A handheld instrument needs a door over its four AAA cells, opened by fingernail and without tools.

Datum: the opening's hinge-end edge, y = 0, running toward the latch end; depth is measured inward from the outer surface.

- Opening 45.4 x 58.9 mm, corner radius 2.2, with a seat 1.5 mm deep. The door lies flush.
- Hinge end: the wall is 2 mm thick, with pockets 6.4 mm wide beneath it at 12 mm either side of centre, reaching 1.8 mm past the edge.
- Latch end: a fixed catch edge at y = 62.45, its underside 2.7 mm deep. The window there is 12.6 mm wide and 5.5 mm long, with 13.7 mm of free depth, down to the tag of a battery contact. A nail recess lies outside it.
- The door swings about 35 degrees, then slides out.
- The cells' springs push lengthwise, not on the door.
- 0 to 50 °C, dusty.
- 3,000 a year.

The latch must be part of the door, so that nothing can get lost on site. Injection moulded ABS bends enough for that.

Two tabs, 6 mm wide and reaching 1.6 mm past the end, hook under the 2 mm wall with 0.1 mm of play. The plate's end is bevelled at 35 degrees; a square end would jam against the wall as the door swings.

The latch is a U, 12 mm wide and 1.35 mm thick, with legs about 11 mm long. Both legs bend, which spreads the strain. Its two barbs overlap the catch edge by 0.8 mm, and the 2 mm gap between the legs leaves room for that movement. The legs lean 0.3 mm, so the gap narrows inward and the mould's core can draw. Between the barbs a lip 5 mm wide and 0.7 mm thick gives the nail something to lift. Opening force should be about 4 N, to be tested.

CAD program (build123d, mm):

```python
"""Battery door.

The opening's hinge-end edge, the brief's y = 0, lies at y = 154.7 here, and the latch end lies toward smaller y.
The outer surface lies at z = 14, and depth runs toward smaller z.
"""

from math import radians, tan
from build123d import *

HALF = 14
WALL = 2
DRAFT = 1
PLAY = 0.2
RIB = 1.2
DOOR_W, DOOR_Y0, DOOR_Y1, DOOR_T, DOOR_SWING = 45, 96, 154.5, 1.5, 35
DOOR_Z, CATCH_Z, BARB_Z = HALF - DOOR_T, HALF - WALL - 0.1, HALF - DOOR_T - RIB - 0.1
TAB_X = 12
TAB_W = 6
TAB_L = 1.6
NAIL_LIP_W, NAIL_LIP_L, NAIL_LIP_T = 5, 0.8, 0.7
LATCH_W = 12
LATCH_T = 1.35
LATCH_GAP = 2
LATCH_Z = 3
LATCH_LEAN = 0.3
BARB = 1.2
BARB_L = 3.2
LATCH_Y = DOOR_Y0 - LATCH_GAP - LATCH_T


def post(places, size, z0, z1, draft=DRAFT, radius=0):
    """Round or oblong posts of this size at z0, which widen by their draft toward z1."""
    with BuildPart(mode=Mode.PRIVATE) as posts:
        with BuildSketch(Plane.XY.offset(z0)), Locations(*places):
            if not isinstance(size, tuple):
                Circle(size / 2)
            elif radius:
                RectangleRounded(*size, radius)
            else:
                Rectangle(*size)
        extrude(amount=z1 - z0, taper=-draft)
    return posts.part


def door_plate(grow, z0, z1):
    size = (DOOR_W + 2 * grow, DOOR_Y1 - DOOR_Y0 + 2 * grow)
    return post([(0, (DOOR_Y0 + DOOR_Y1) / 2)], size, z0, z1, 0, 2 + grow)


middle = DOOR_Y0 - LATCH_GAP / 2
with BuildPart() as plate:  # bevelled at the tabs' end, so that it can swing
    add(door_plate(0, DOOR_Z, HALF))
    extrude(plate.faces().sort_by(Axis.Z)[0], 2 * DOOR_T, dir=(0, -tan(radians(DOOR_SWING)), 1), mode=Mode.INTERSECT)
with BuildPart() as door:
    with BuildSketch(Plane.YZ):  # the latch, a U-shaped spring with two barbs and a lip for the nail between them
        for half, mode in ((LATCH_GAP / 2 + LATCH_T, Mode.ADD), (LATCH_GAP / 2, Mode.SUBTRACT)):
            with BuildLine():
                legs = Polyline((middle - half + LATCH_LEAN, LATCH_Z), (middle - half, HALF),
                                (middle + half, HALF), (middle + half - LATCH_LEAN, LATCH_Z))
                TangentArc(legs @ 1, legs @ 0, tangent=legs % 1)
            make_face(mode=mode)
    extrude(amount=LATCH_W, both=True)
    with BuildSketch(Plane.YZ.offset(NAIL_LIP_W / 2), Plane.YZ.offset(-NAIL_LIP_W / 2 - LATCH_W)):
        Polygon((LATCH_Y - BARB, BARB_Z), (LATCH_Y - BARB, BARB_Z - 0.5), (LATCH_Y + PLAY, BARB_Z - BARB_L),
                (LATCH_Y + PLAY, BARB_Z), align=None)
    extrude(amount=LATCH_W)
    add(post([(0, LATCH_Y)], (NAIL_LIP_W, 2 * NAIL_LIP_L), HALF - NAIL_LIP_T, HALF, 0))
    add(post([(0, middle)], (LATCH_W, LATCH_W), HALF, 0, -DRAFT), mode=Mode.INTERSECT)
    add(plate.part)
    for x in (-TAB_X, TAB_X):
        add(post([(x, DOOR_Y1 - RIB / 2)], (TAB_W, RIB), CATCH_Z, DOOR_Z, 0))
        add(post([(x, DOOR_Y1 + (TAB_L - RIB) / 2)], (TAB_W, TAB_L + RIB), CATCH_Z - RIB, CATCH_Z, 0))

result = door.part
```
